- Carries a vehicle's two front castors and rocks about a central pivot, so that both follow the floor.
- Datum: the pivot's axis; x across, z up, in millimetres.
- Pivot pin: 30.95 pilot, and a 56 flange with four M6 clearance holes on a 44 circle, at 45°.
- Castor pads, of mild steel: flat tops at z = 10, from x = 113 to 230 on both sides, 86 wide.
- Castor axes at x = ±178. Each pushes up with at most 1,080 N, up to 20 off its axis.
- Rubber buffers, 15 across, at x = ±57 with tops at z = −57, must end the swing at about 1.8°.
- A spring cap, 20 across, at x = −88 touches the beam from below at z = 10 when level, and pushes with 1,456 N once the beam moves down on it, rising to about 2,100 N at 1.8°.
- Floor spray. 200 a year.

The loads act within 20 mm of one upright plane, so a flat plate on edge is the plainest beam. It is 12 mm S235: laser-cut, bored for the pin, tapped M6, and coated once the pads are on. The bore and the threads are masked, since the pin has only 0.05 mm of play.

The arms' lower edge runs straight at z = 10. It stands on the pads and also meets the spring cap, without an extra lug. In the middle the plate drops to z = −55, 2 mm above the buffers. They touch at their outer edges, 64.5 mm out, which gives 1.8°.

The arms are deepest where they join the middle: 34 mm at x = 70. With the castor swung outward the moment there is 1,080 × 128 = 138 N m. On 12 × 34²/6 = 2,312 mm³ that is 60 MPa, about a quarter of yield. Toward the ends they taper to 22 mm, as the moment falls.

The model, in FreeCAD:

```python
"""Castor beam."""

import math
import FreeCAD as App
import Part
from FreeCAD import Vector

LEAD_IN = 0.5  # chamfer on bores and shaft ends
WHEEL_D = 200
AXLE_Z = WHEEL_D / 2
ARM_T = 12
BEAM_Y = 312
PIVOT_Z = AXLE_Z
BEAM_Z0 = 45
ARM_FLAT = 70
FRONT_CASTOR = (178, BEAM_Y + ARM_T / 2)
CASTOR_H = 100
CASTOR_PAD_T = 10
PIN_PILOT = 31
PIN_CIRCLE = 44


def sind(angle):
    return math.sin(math.radians(angle))


def cosd(angle):
    return math.cos(math.radians(angle))


def drills(places, d, depth):
    """Round tools that reach from each place along -z."""
    return [Part.makeCylinder(d / 2, depth, place, Vector(0, 0, -1)) for place in places]


def ring(d, count, start=0):
    return [(d / 2 * cosd(start + k * 360 / count), d / 2 * sind(start + k * 360 / count)) for k in range(count)]


def at(points, z=0):
    return [Vector(x, y, z) for x, y in points]


ARM_TOP = CASTOR_H + CASTOR_PAD_T  # where the arms stand on the castor pads
PIN_SCREWS = ring(PIN_CIRCLE, 4, 45)


def arm(outline, radius, bores, threads):
    points = at(outline)
    flat = Part.Face(Part.makePolygon(points + points[:1]))
    plate = flat.extrude(Vector(0, 0, ARM_T))
    corners = [e for e in plate.Edges if e.BoundBox.ZLength > ARM_T / 2]
    plate = plate.makeFillet(radius, corners)
    for (x, y), d in bores:
        top = Vector(x, y, ARM_T)
        plate = plate.cut(Part.makeCylinder(d / 2, ARM_T, Vector(x, y, 0)))
        plate = plate.cut(Part.makeCone(d / 2 + LEAD_IN, d / 2, LEAD_IN, top, Vector(0, 0, -1)))
        plate = plate.cut(Part.makeCone(d / 2 + LEAD_IN, d / 2, LEAD_IN, Vector(x, y, 0)))
    for drill in drills(at(threads, ARM_T), 6, ARM_T):
        plate = plate.cut(drill)
    return plate


def make_castor_beam():
    """About its pivot: x runs across, y up, and the thickness along z."""
    end = FRONT_CASTOR[0] + 28
    right = [(ARM_FLAT, BEAM_Z0), (ARM_FLAT, ARM_TOP), (end, ARM_TOP), (end, 132), (ARM_FLAT, 144)]
    return arm([(x, z - PIVOT_Z) for x, z in [*right, *[(-x, z) for x, z in right[::-1]]]], 5, [((0, 0), PIN_PILOT)], PIN_SCREWS)


result = make_castor_beam()
Part.show(result)
```
